- Lower half of a walking toy puppy's body; it holds cells and drive, and guides the front legs.
- Datum: x forward, y left, z up from the floor; the rear hips are at x −21.5, z 39.8.
- Two AAA cells along x, at y ±5.45, z 31, loaded from below. A bay 49 long takes cells, contacts and springs. The contacts are 0.4 thick, two of them 8 wide at the rear and one 18.9 wide at the front; their tags, 2.4 wide, pass the roof at y ±5.45 at the rear and y −5.45 at the front. A separate door closes it below z 29. Its two tabs, 4 wide, hook in at x 24.3, y ±6.1, and a captive 2 mm screw at (−31.8, 0) holds it.
- The gearbox stands on z 37.4. Its lugs, 3 wide at x −5, reach y ±9.1. It is lowered in from above.
- Front levers: 4 mm pins slide upright at x 19, y ±8.9 to ±10.7, z 40.7 to 43.7, pushing fore and aft with up to 220 N. The cranks' webs turn above them round z 47.7, 3.7 in radius. The levers' plates lie inside the flanks and reach y ±14.7.
- Leg hubs, 8.3 across, pass the flanks: the rear ones at the hips, the front ones round x 17.3, z 38.3, moving 1.1 level and 1.6 upright each way.
- The back shell meets it at z 37, with 2 mm screws at (28.5, 0) and (−30.6, ±9.4).
- The tail sits in the back shell and leans 35° back. This shell clamps its flange from below; the flange's lower face passes through x −26.5, z 51.6.
- 200,000 a year.

The shell has to hold the cells from below and the drive from above, so I drew it as a moulding, in polycarbonate, with the cavity forming the outside and the cells' bay and the core forming the inside. The wall is 2 mm. The bay's 1 mm roof is also the gearbox's floor.

The hip openings are notches that run out at the seam. The hubs drop in with the drive, and the mould needs no slides; the notches' sides lean 4° where the steels meet. A land, 2.4 mm wide on each side, thickens the wall round the lower half of each front opening.

Two upright plates guide the front levers. Their slots are 4.2 mm wide and open at the top, so the pins slide in during assembly. At 220 N, with the pin at its highest, z 43.7, the cheek beside the slot bends. At z 40.5 it is 6.7 mm wide and 1.9 mm thick, and sees 6 × 220 × 3.2 / (1.9 × 6.7²) = 50 MPa. ABS yields at 40 to 45 MPa, so plates of ABS would stay bent. That is why the shell is polycarbonate, which yields at about 60 MPa. It cracks more easily round a tight thread, so the door screw's pilot hole is 1.7 mm, not the 1.6 mm that suits ABS. Some greases crack it too, so the drive's grease must be one that is safe on polycarbonate. The round pin may also dent the slot's flat side, so I test the plates first.

Fences each side of the lugs keep the gearbox from sliding.

The model, in CadQuery:

```python
"""Belly shell."""

import math
import cadquery as cq

DRAFT = 0.7
SHUT_DRAFT = 4
CORNER_R = 0.6  # inside, where thin walls meet
LIP, LIP_PLAY, REVEAL = 1.2, 0.05, 0.2  # lap joint of the shells, and the seam that shows
PILOT_D, CLEAR_D, BOSS_D, WELL_D, TOWER_D, SEAT_T = 1.7, 2.2, 4.2, 4.2, 6.4, 1.2  # the pilot suits a 2 mm screw in polycarbonate
SQUEEZE = 0.3
RUN = 0.2
LEAD_IN = 0.3
SEAM_Z = 37
BODY_WALL = 2
BODY_LIP = 1
BODY_REAR, BODY_FRONT, FLANK_Y = -38.4, 34, 18.6
BODY_ROWS = [(-24, 20, 21.9, 61), (-1, 18.3, 24.1, 58.4), (22, 20.4, 22.6, 57.6)]  # x, half width, belly, back: haunch, waist, shoulder
BODY_FULL = (4.8, 2.8, 3)  # how square it is along x, y and z
CHEST_AT, CHEST = (23.5, 46), (10, 13, 9.6)
STALK_FOOT = 57
TAIL_ROOT = (-31.4, 58.6, 35)  # x, z, lean
TAIL_NECK = 4.6
TAIL_FLANGE_T = 4
TAIL_RIB_X, TAIL_RIB_T = (-30.3, -24.8), 2  # stands in the belly and clamps the tail's flange
DOOR_Z = 29
DOOR_FRONT = 24.3
DECK_T, DOOR_SEAT_T = 1.2, 1.4
DOOR_SCREW_X, DOOR_TAB_Y, DOOR_TAB_W, DOOR_TAB_Z, DOOR_TAB_L = -31.8, 6.1, 4, 25.9, 1.5
CAPTIVE_L = 10
CAPTIVE_NECK_L = 5.8
BODY_SCREWS = [(28.5, 0), (-30.6, 9.4), (-30.6, -9.4)]
CELL_Y = 5.45
BAY_REAR, BAY_FRONT, BAY_HALF_W, BAY_WALL, BAY_ROOF, BAY_TOP, BAY_SKIRT = -27.3, 21.7, 10.95, 1.05, 36.4, 37.4, 27.2  # for two AAA cells
CONTACT_T = 0.4
CONTACT_W = 8
CONTACT_PLAY = 0.1
CONTACT_LIP = 0.45
TAG_W = 2.4
FRONT_X = 19
REAR_X = -21.5
REAR_Z = 39.8
HIP_D = 8.4
ORBIT_X, ORBIT_LOW, ORBIT_R = 17.3, 32.3, 5.6  # lower half of the opening in the flank, where the front hip circles
GUIDE_Y, GUIDE_HALF_L, GUIDE_TOP, GUIDE_PIN_D = (8.9, 10.7), (5, 10), 45.3, 4
LAND_Y, LAND_W = 14.95, 2.4  # round the opening, inside: it bears the lever's plate
CRANK_Z = 47.7
THROW = 1.5
CASE_IN = 6.05
CRADLE_WALL = 1.25
LUG_X, LUG_W, FENCE_L, FENCE_OUT, FENCE_TOP = -5, 3, 7, 9.1, 41.8  # a lug each side of the gearbox drops between two fences in the belly
WEB_OFF = 0.95
WEB_D = 5.5
FRONT_LEVER = 5.5
CASE_OUT = CASE_IN + CRADLE_WALL
BRIDGE_W = 2 * CELL_Y + CONTACT_W
FAR = 60  # past any piece
BELOW_BELLY = 20
IN_FLANK = 14
SIDES = (-1, 1)  # right, left


def sin(degrees):
    return math.sin(math.radians(degrees))


def cos(degrees):
    return math.cos(math.radians(degrees))


def tan(degrees):
    return math.tan(math.radians(degrees))


def post(tip, root, d, draft=DRAFT):
    """A drafted boss or core, d across at its tip."""
    tip = cq.Vector(tip)
    way = cq.Vector(root) - tip
    return cq.Workplane(obj=cq.Solid.makeCone(d / 2, d / 2 + way.Length * tan(draft), way.Length, tip, way))


def bore(mouth, length, d, draft=0):
    """An upward hole with a lead-in at its mouth."""
    outline = [(0, -0.1), (d / 2 + LEAD_IN + 0.1, -0.1), (d / 2, LEAD_IN), (d / 2 - length * tan(draft), length), (0, length)]
    return cq.Workplane("XZ", origin=mouth).polyline(outline).close().revolve(360, (0, 0), (0, 1))


def lead_in(mouth, way, d):
    """The chamfer alone, for a hole that is cut another way."""
    mouth, way = cq.Vector(mouth), cq.Vector(way)
    return post(mouth + way * (LEAD_IN + 0.2), mouth - way * 0.1, d - 0.4, 45)


def pilot(mouth, length):
    """For a tapping screw."""
    return bore(mouth, length, PILOT_D, 0.55)


def block(xs, ys, zs):
    xs, ys, zs = sorted(xs), sorted(ys), sorted(zs)
    return cq.Workplane("XY", origin=(xs[0], ys[0], zs[0])).box(xs[1] - xs[0], ys[1] - ys[0], zs[1] - zs[0], centered=False)


def rib(xs, ys, zs, draft=DRAFT):
    """A drafted block. Along z it runs from its tip, where the other sizes hold, to its root."""
    ends = []
    for level in zs:
        grow = abs(level - zs[0]) * tan(draft)
        a, b = min(xs) - grow, max(xs) + grow
        c, d = min(ys) - grow, max(ys) + grow
        ends.append(cq.Wire.makePolygon([cq.Vector(x, y, level) for x, y in ((a, c), (b, c), (b, d), (a, d))], close=True))
    return cq.Workplane(obj=cq.Solid.makeLoft(ends, True))


def loop(points):
    return cq.Wire.assembleEdges([cq.Edge.makeSpline(points, periodic=True, parameters=list(range(len(points) + 1)))])


def ease(t):
    t = min(max(t, 0), 1)
    return t * t * (3 - 2 * t)


def blend(a, b, reach):
    """Two forms run together with a soft fillet."""
    return min(a, b) - (max(reach - abs(a - b), 0) / reach) ** 3 * reach / 6


def egg(x, y, z, half):
    """How far a point lies outside an ellipsoid."""
    a, b, c = half
    k = math.hypot(x / a, y / b, z / c)
    return k * (k - 1) / math.hypot(x / a**2, y / b**2, z / c**2)


def body_form(x, y, z):
    """Haunch, waist, shoulder and chest, flattened at the hips, leaning in from the seam."""
    a, b = BODY_ROWS[:2] if x < BODY_ROWS[1][0] else BODY_ROWS[1:]
    wide, low, high = (p + (q - p) * ease((x - a[0]) / (b[0] - a[0])) for p, q in zip(a[1:], b[1:]))
    up = z - SEAM_Z
    lean = abs(up) * tan(1)
    parts = (abs(2 * x - BODY_REAR - BODY_FRONT) + 2 * lean) / (BODY_FRONT - BODY_REAR), abs(y) * (wide + lean) / wide**2, up / ((high if up > 0 else low) - SEAM_Z)
    trunk = (sum(p**n for p, n in zip(parts, BODY_FULL)) ** (1 / 4) - 1) * wide
    trunk = blend(trunk, egg(x - CHEST_AT[0], y, z - CHEST_AT[1], CHEST), 1.5)
    return -blend(-trunk, FLANK_Y - abs(y) - lean, 1.2)


def belly_form(x, y, z):
    return body_form(x, y, min(z, SEAM_Z))


# middle of the rim, half sizes in the rim's plane, pole, rings, points on a ring
DOME = (0, 0, SEAM_Z + LIP), (-36, 0, 0), (0, 20, 0), (-21, 0, -15), 26, 56


def skin_points():
    """Rings of points on a half shell, from its rim to its pole, each with its outward normal."""
    middle, u, v, pole, rings, count = DOME
    grid = []
    for i in range(rings):
        polar = 1.6 + 88.4 * (1 - i / (rings - 1))
        ring = []
        for k in range(count):
            turn = 360 * k / count
            way = [(a * cos(turn) + b * sin(turn)) * sin(polar) + c * cos(polar) for a, b, c in zip(u, v, pole)]
            near, far = 0.5, 1.8
            for _ in range(20):
                reach = (near + far) / 2
                point = [m + w * reach for m, w in zip(middle, way)]
                near, far = (reach, far) if belly_form(*point) < 0 else (near, reach)
            slope = [
                belly_form(*(p + 0.8 * (j == n) for j, p in enumerate(point))) - belly_form(*(p - 0.8 * (j == n) for j, p in enumerate(point)))
                for n in range(3)
            ]
            ring.append((cq.Vector(*point), cq.Vector(*slope).normalized()))
        grid.append(ring)
    return grid


SKIN = skin_points()


def skin_ring(index, depth):
    """One ring, so deep under the skin; the first and the last are flat."""
    points = [p - n * depth for p, n in SKIN[index]]
    if index in (0, len(SKIN) - 1):
        level = DOME[0][2] if index == 0 else sum(p.z for p in points) / len(points)
        points = [cq.Vector(p.x, p.y, level) for p in points]
    return loop(points)


def dome(depth=0):
    """A half shell's outer body, or the body that lies so deep under its skin."""
    return cq.Workplane(obj=cq.Solid.makeLoft([skin_ring(i, depth) for i in range(len(SKIN))]))


def rim_plug(depth, way):
    """The rim's outline at that depth, drawn out straight: one side of a lap joint."""
    return cq.Workplane(obj=cq.Solid.extrudeLinear(skin_ring(0, depth), [], cq.Vector(way)))


def tail_root(depth):
    """Square to the tail, so deep under its socket's rim."""
    x, z, lean = TAIL_ROOT
    plane = cq.Plane(origin=(x, 0, z), xDir=(cos(lean), 0, sin(lean)), normal=(-sin(lean), 0, cos(lean)))
    return cq.Workplane(plane).workplane(offset=-depth)


def hip_window(side, x, length, r, closed):
    """A notch through a flank, rounded at its closed end; its sides lean out toward the seam"""
    start, half = closed + r, length / 2 - r + 0.005
    wide = half + (FAR - start) * tan(SHUT_DRAFT)
    return (
        cq.Workplane("XZ", origin=(0, side * IN_FLANK, 0))
        .polyline([(x - half, start), (x + half, start), (x + wide, FAR), (x - wide, FAR)])
        .close()
        .offset2D(r)
        .extrude(-side * 7)
    )


def hip_guide(side):
    """Its upright slot leads a front lever's guide pin; the crank's web turns in its flared mouth"""
    narrow, wide = GUIDE_HALF_L
    half = [(narrow, GUIDE_TOP), (wide, BAY_TOP + 1.6), (wide + 0.3, BELOW_BELLY)]
    outline = (
        cq.Workplane("XZ", origin=(FRONT_X, 0, 0))
        .polyline(half[::-1] + [(-x, z) for x, z in half])
        .close()
        .extrude(FAR, both=True)
    )
    crank = cq.Workplane("XZ", origin=(FRONT_X, 0, CRANK_Z))
    pin_d = GUIDE_PIN_D + RUN
    pin_slot = crank.slot2D(2 * (FRONT_LEVER + THROW + RUN) + pin_d, pin_d, 90).extrude(FAR, both=True)
    mouth = cq.Workplane("XZ", origin=(FRONT_X, 0, CRANK_Z)).circle(WEB_OFF + WEB_D / 2 + RUN).extrude(FAR, both=True)
    plate = rib((0, FAR), [side * y for y in GUIDE_Y], (GUIDE_TOP, BELOW_BELLY), 0.55)
    return plate.intersect(outline).cut(pin_slot).cut(mouth)


def hip_land(side):
    """With a lead-in along its top and round the opening"""
    half = ORBIT_R + LAND_W
    land = rib((ORBIT_X - half, ORBIT_X + half), (side * LAND_Y, side * (LAND_Y + 1.7)), (SEAM_Z + LIP, DOOR_Z), 0.55)
    land = land.faces(">Z").edges("<Y" if side > 0 else ">Y").chamfer(0.6)
    return land.cut(lead_in((ORBIT_X, side * LAND_Y, ORBIT_LOW + ORBIT_R), (0, side, 0), 2 * ORBIT_R))


def bay_body(depth):
    """The room for the cells, grown by depth; rounded along its roof."""
    bay = rib((BAY_REAR - depth, BAY_FRONT + depth), (-BAY_HALF_W - depth, BAY_HALF_W + depth), (min(BAY_ROOF + depth, BAY_TOP), BELOW_BELLY), 0.55)
    return bay.faces(">Z").edges("|X").fillet(CORNER_R + depth)


def belly_room():
    """Rounded where the deck meets the bay, and where it meets the wall from one hip's land round the rump to the other"""
    level = DOOR_Z + DECK_T
    deck = (
        block((-FAR, DOOR_FRONT + DECK_T), (-FAR, FAR), (0, level))
        .union(bay_body(BAY_WALL))
        .edges(cq.selectors.BoxSelector((BAY_REAR - 5, -FLANK_Y, level - 0.01), (DOOR_FRONT, FLANK_Y, level + 0.01)))
        .fillet(CORNER_R)
    )
    room = dome(BODY_WALL).cut(deck)
    for side in SIDES:
        room = room.cut(hip_land(side))
    return (
        room.edges()
        .filter(lambda e: abs(e.Center().z - level) < 0.01)
        .sort(lambda e: e.Length())[-2:]
        .fillet(CORNER_R)
    )


top, slot = SEAM_Z + REVEAL, CONTACT_T + CONTACT_PLAY
thread, tip = (DOOR_Z - DOOR_SEAT_T + length for length in (CAPTIVE_NECK_L, CAPTIVE_L))

fittings = rib((BODY_SCREWS[0][0], BODY_FRONT), (-2.6, 2.6), (SEAM_Z, BELOW_BELLY))  # ties the front tower to the chest
for x, y in BODY_SCREWS:
    fittings = fittings.union(post((x, y, top), (x, y, BELOW_BELLY), TOWER_D))
fittings = fittings.union(post((DOOR_SCREW_X, 0, tip + 2), (DOOR_SCREW_X, 0, DOOR_Z), BOSS_D + 0.4))
tail_room = tail_root(TAIL_NECK + TAIL_FLANGE_T - SQUEEZE / 2).rect(2 * FAR, 2 * FAR).extrude(FAR)
fittings = fittings.union(rib(TAIL_RIB_X, (-TAIL_RIB_T / 2, TAIL_RIB_T / 2), (STALK_FOOT, DOOR_Z)).cut(tail_room))
for side in SIDES:
    fittings = fittings.union(hip_guide(side)).union(hip_land(side))
    for way in SIDES:
        near = LUG_X + way * (LUG_W + RUN) / 2  # fences round the gearbox's lug
        fence = rib((near, near + way * FENCE_L), (side * (CASE_OUT + 0.15), side * FENCE_OUT), (FENCE_TOP, BAY_TOP - 0.5))
        fittings = fittings.union(fence.faces(">Z").edges().chamfer(0.5))

belly = (
    dome()
    .cut(block((-FAR, FAR), (-FAR, FAR), (SEAM_Z, FAR)).cut(rim_plug(BODY_LIP + LIP_PLAY, (0, 0, -2 * LIP))))
    .cut(belly_room().cut(fittings))
    .union(fittings.intersect(block((-FAR, FAR), (-FAR, FAR), (SEAM_Z + LIP - 0.4, FAR))))
)
skirt = rib((BAY_REAR - BAY_WALL - 0.1, BAY_FRONT + BAY_WALL + 0.1), (-10, 10), (BAY_SKIRT, DOOR_Z + 1))
belly = belly.cut(rib((-FAR, DOOR_FRONT), (-FAR, FAR), (DOOR_Z, 0)).cut(skirt))

bay = bay_body(0).cut(rib((BAY_REAR - 1, BAY_FRONT - 4), (-0.5, 0.5), (BAY_ROOF - 2.2, BAY_TOP)))  # ridge between the cells
for end, way in ((BAY_REAR, 1), (BAY_FRONT, -1)):  # beads that the contacts slide behind
    inner, outer = CELL_Y - CONTACT_W / 2 + CONTACT_LIP, CELL_Y + CONTACT_W / 2 - CONTACT_LIP
    for ys in ((outer, 11.5), (-outer, -11.5), (-inner, inner))[: 3 if way > 0 else 2]:
        bay = bay.cut(rib((end - way, end + way * (slot + CONTACT_LIP)), ys, (DOOR_Z, BAY_TOP)))
belly = belly.cut(bay)

for end, way, y, width, tag in ((BAY_REAR, 1, CELL_Y, CONTACT_W, CELL_Y), (BAY_REAR, 1, -CELL_Y, CONTACT_W, -CELL_Y), (BAY_FRONT, -1, 0, BRIDGE_W, -CELL_Y)):
    belly = belly.cut(rib((end, end + way * slot), (y - width / 2 - CONTACT_PLAY, y + width / 2 + CONTACT_PLAY), (BAY_ROOF, BAY_SKIRT), 0.55))
    belly = belly.cut(block((end, end + way * (slot + 0.1)), (tag - TAG_W / 2 - CONTACT_PLAY, tag + TAG_W / 2 + CONTACT_PLAY), (BAY_ROOF - 1, BAY_TOP + 1)))

for x, y in BODY_SCREWS:
    belly = belly.cut(post((x, y, top - SEAT_T), (x, y, BELOW_BELLY), WELL_D))
belly = belly.cut(cq.Workplane("XY", origin=(0, 0, top - 2)).pushPoints(BODY_SCREWS).circle(CLEAR_D / 2).extrude(3))
belly = belly.cut(bore((DOOR_SCREW_X, 0, DOOR_Z), thread - DOOR_Z, CLEAR_D + 0.5, DRAFT))
belly = belly.cut(pilot((DOOR_SCREW_X, 0, thread), tip + 0.8 - thread))

hip_r = (HIP_D + RUN) / 2
for side in SIDES:
    y = side * DOOR_TAB_Y
    belly = (
        belly.cut(rib((DOOR_FRONT - 0.5, DOOR_FRONT + DOOR_TAB_L + 0.4), (y - DOOR_TAB_W / 2 - RUN, y + DOOR_TAB_W / 2 + RUN), (DOOR_TAB_Z, DOOR_Z + DECK_T + 0.5), SHUT_DRAFT))
        .cut(hip_window(side, ORBIT_X, 2 * ORBIT_R, ORBIT_R, ORBIT_LOW))
        .cut(hip_window(side, REAR_X, 2 * hip_r, hip_r, REAR_Z - hip_r))
    )

result = belly
```
